Behind a round window in our rescue drone, a small camera tilts 90 degrees up and down. Design the piece that joins camera to servo.

The origin is on the tilt axis, at the camera's middle. With the camera level, x points forward and y to port.

- Camera: a body 16 mm square and 13 mm deep, 6 g, with its back at x = -9 and its lens reaching x = 12. Two M2 threads in its back, at y = ±5.
- Servo shaft: from starboard along the axis, 5 mm in diameter, its end at y = -12. It has a flat 1.8 mm from the axis on the forward side and an M2 thread in its end.
- Room: a drum of 15 mm radius, 15 mm to each side.

The servo stalls at 0.25 N m. The space is dry. The camera must be removable without disturbing the window. One per craft, 100 a year.

The shaft comes from starboard only, so a bracket on that one side is enough for a 6 g camera. It is an L in plan: a 2 mm wall behind the camera and a 6 mm cheek beside it, both 12 mm high. The rear corners sweep 12.5 mm, inside the drum.

The cheek ends in a 12 mm boss on the tilt axis. Its 5.15 mm socket has a flat 1.9 mm from the axis, so the shaft turns the cradle by shape and not by the screw's friction. An M2 screw enters from the camera's side and holds the boss on the shaft. Its head sinks into a 4.4 mm counterbore and leaves the camera free. The screw goes in first, then the camera, held by two screws through the back wall.

A flatted blind socket and a counterbore in so small a piece suit sintering, with no tool to pay for at 100 a year. PA12 would carry the camera, but not a stalled servo. The shaft presses on one half of its flat, 1.73 mm wide and 2.5 mm deep in the socket. Even with the pressure spread evenly, 250 N mm takes 250 / (2.5 x 1.73² / 2) = 67 MPa. PA12 yields at about 45 MPa, so the socket gives way at about 0.17 N m, a third short of the stall. The cradle is therefore laser-sintered in aluminium AlSi10Mg, which yields at about 200 MPa or more. That is three times the even pressure, and leaves a reserve for a shaft that has play and bears harder at the edge of its flat. At 1.42 cm3 the cradle weighs 3.8 g.

CAD program (build123d, mm):

```python
"""Camera cradle, laser-sintered in aluminium AlSi10Mg."""

from build123d import *

SIDES = (1, -1)  # port, starboard
CLEAR = {2: 2.4, 2.5: 2.9, 3: 3.4, 4: 4.5, 5: 5.5, 6: 6.6}


def level(z):
    return Plane.XY.offset(z)


LENS_SPOTS = [Pos(-11, side * 5) * Rot(0, -90, 0) for side in SIDES]


def pegs(d, z0, z1, places=(Location(),)):
    """Round bosses, or the room of round holes, from z0 to z1 at each place."""
    return [place * Solid.make_cylinder(d / 2, z1 - z0, level(z0)) for place in places]


def block(x0, x1, y0, y1, z0, z1):
    return Solid.make_box(x1 - x0, y1 - y0, z1 - z0, Plane((x0, y0, z0)))


axle = [Rot(90, 0, 0)]
with BuildPart() as cradle:
    add([block(-11, -9, -14.5, 8, -6, 6), block(-11, 0, -14.5, -8.5, -6, 6), *pegs(12, 8.5, 14.5, axle)])
    add(pegs(5.15, 12, 15, axle)[0] - block(1.9, 3, -15, -12, -3, 3), mode=Mode.SUBTRACT)  # a flat carries the servo's torque
    add(pegs(CLEAR[2], 8, 12, axle) + pegs(4.4, 8, 10.7, axle) + pegs(CLEAR[2], -2, 0, LENS_SPOTS), mode=Mode.SUBTRACT)

result = cradle.part
```
